We need 8,000 arms a year for a racing quadcopter, four to a craft. One spare has to fit any corner, and the corners are mirror images.

Measure from the motor axis, inward along the arm. The motor stands on top with four M3 screws on a 16 mm circle, at 45° to the arm. Its bell is 27.2 mm across and should not be the first thing to hit a gate. A 5.7 mm screw head under its shaft must be reachable from below. At 70.8 and 80.8 mm, M3 screws come up through the plate that the arm lies on. The craft's centre line crosses at 88.3 mm, at 54.6° to the arm, and the opposite arm starts there. Three 1.8 mm motor leads lie side by side along the top and drop off near the root.

Thrust is 17 N upward. A knock of 100 N up or down at the motor must leave no bend. The propeller blows down over the arm.

Stiffness, low mass and little width under the propeller pull against each other. I mill the arm from 5 mm 7075-T6, 7.5 mm wide at the waist, enough for the 5.6 mm row of leads.

Toward the root it flares on a 26 mm radius, to 9.8 mm at the outer screw. That section is the weakest, because both screw holes open to 4.2 mm for 3.3 mm from the top to take press nuts. The 100 N knock gives 100 x 70.8 / 24 = 295 MPa there, against a yield of about 500.

The root ends in a symmetrical point, so either flank can lie along the centre line with a 0.1 mm gap, and one shape serves all corners. At the tip, two lobes reach 18.8 mm from the axis, 5 mm past the bell, and meet a flat gate before the bell does. Two shorter lobes carry the inner motor screws. A 6.5 mm centre hole gives access to the shaft screw. The whole upper outline is chamfered 0.4 mm, which spares the leads where they cross it.

The part in build123d (millimetres):

```python
"""Arm. Motor axis at the origin, x outward. The pointed root meets its neighbour on the centre line."""

from math import atan2, cos, degrees, hypot, radians, sin, tan
from build123d import *

MOTOR_X, MOTOR_Y = 72, 82
STANDOFF_X, STANDOFF_Y = 14.25, 41
ARM_ANGLE = degrees(atan2(MOTOR_Y - STANDOFF_Y, MOTOR_X - STANDOFF_X))
M3_CLEAR = 3.2
ARM_T, ARM_W, EDGE_BREAK = 5, 7.5, 0.4
ARM_LENGTH = MOTOR_X / cos(radians(ARM_ANGLE))  # to the centre line
OUTER_SCREW = hypot(MOTOR_X - STANDOFF_X, MOTOR_Y - STANDOFF_Y)
INNER_SCREW = OUTER_SCREW + 10
SEAM_GAP, ROOT_FLARE, ROOT_R = 0.2, 71.5, 26
ROOT_CORNER_R = 2.5  # the motor leads pass this corner
TIP_FLARE, TIP_FLARE_R = 15, 12
LONG_LOBE, LOBE_ANGLE, LOBE_W, LOBE_R = 18.8, 43, 5.6, 2.6
SHORT_LOBE, SHORT_LOBE_ANGLE = 14.8, 122
SIDE_NOTCH, END_NOTCH, NOTCH_R = 5.4, 6.6, 3.5
MOTOR_PCD, SHAFT_CLEAR = 16, 6.5  # standard 16 x 16 M3 motor pattern
NUT_SHANK_D = 4.2
NUT_BORE_DEPTH = 3.3


def polar(r, angle):
    return r * cos(radians(angle)), r * sin(radians(angle))


def rounded(corners):
    """A face from (x, y, radius) corners."""
    points, stops = [Vector(x, y) for x, y, _ in corners], []
    for k, (point, (_, _, r)) in enumerate(zip(points, corners)):
        back, on = (points[k - 1] - point).normalized(), (points[(k + 1) % len(points)] - point).normalized()
        half = radians(back.get_angle(on)) / 2
        stops.append((point + back * (r / tan(half)), point + (back + on).normalized() * (r / sin(half) - r), point + on * (r / tan(half)), r))
    edges = []
    for k, (start, middle, end, r) in enumerate(stops):
        edges.append(Edge.make_line(stops[k - 1][2], start))
        if r:
            edges.append(Edge.make_three_point_arc(start, middle, end))
    face = Face(Wire(edges))
    return face if face.normal_at().Z > 0 else -face


def about_x(half):
    """Corners and their mirror image in the x axis."""
    return half + [(x, -y, r) for x, y, r in reversed(half) if y]


MOTOR_HOLES = [polar(MOTOR_PCD / 2, 45 + 90 * k) for k in range(4)]

c, s = polar(1, ARM_ANGLE)
point = ARM_LENGTH - SEAM_GAP / 2 / c
seam = (point - ROOT_FLARE) * s + ARM_W / 2 * c
lobe, across = Vector(polar(LONG_LOBE, LOBE_ANGLE)), Vector(polar(LOBE_W / 2, LOBE_ANGLE + 90))
left, right = lobe + across, lobe - across
with BuildPart() as arm:
    extrude(rounded(about_x([(-point, 0, 1), (-point + seam * s, seam * c, ROOT_CORNER_R), (-ROOT_FLARE, ARM_W / 2, ROOT_R), (-TIP_FLARE, ARM_W / 2, TIP_FLARE_R),
                             (*polar(SHORT_LOBE, SHORT_LOBE_ANGLE), LOBE_R), (0, SIDE_NOTCH, NOTCH_R), (left.X, left.Y, LOBE_R),
                             (right.X, right.Y, LOBE_R), (END_NOTCH, 0, NOTCH_R)])), ARM_T)
    chamfer(arm.edges().group_by(Axis.Z)[-1], EDGE_BREAK)
    with Locations((0, 0, ARM_T)):
        Hole(SHAFT_CLEAR / 2)
        with Locations(*MOTOR_HOLES):
            Hole(M3_CLEAR / 2)
        with Locations((-OUTER_SCREW, 0), (-INNER_SCREW, 0)):
            CounterBoreHole(M3_CLEAR / 2, NUT_SHANK_D / 2, NUT_BORE_DEPTH)

result = arm.part
```
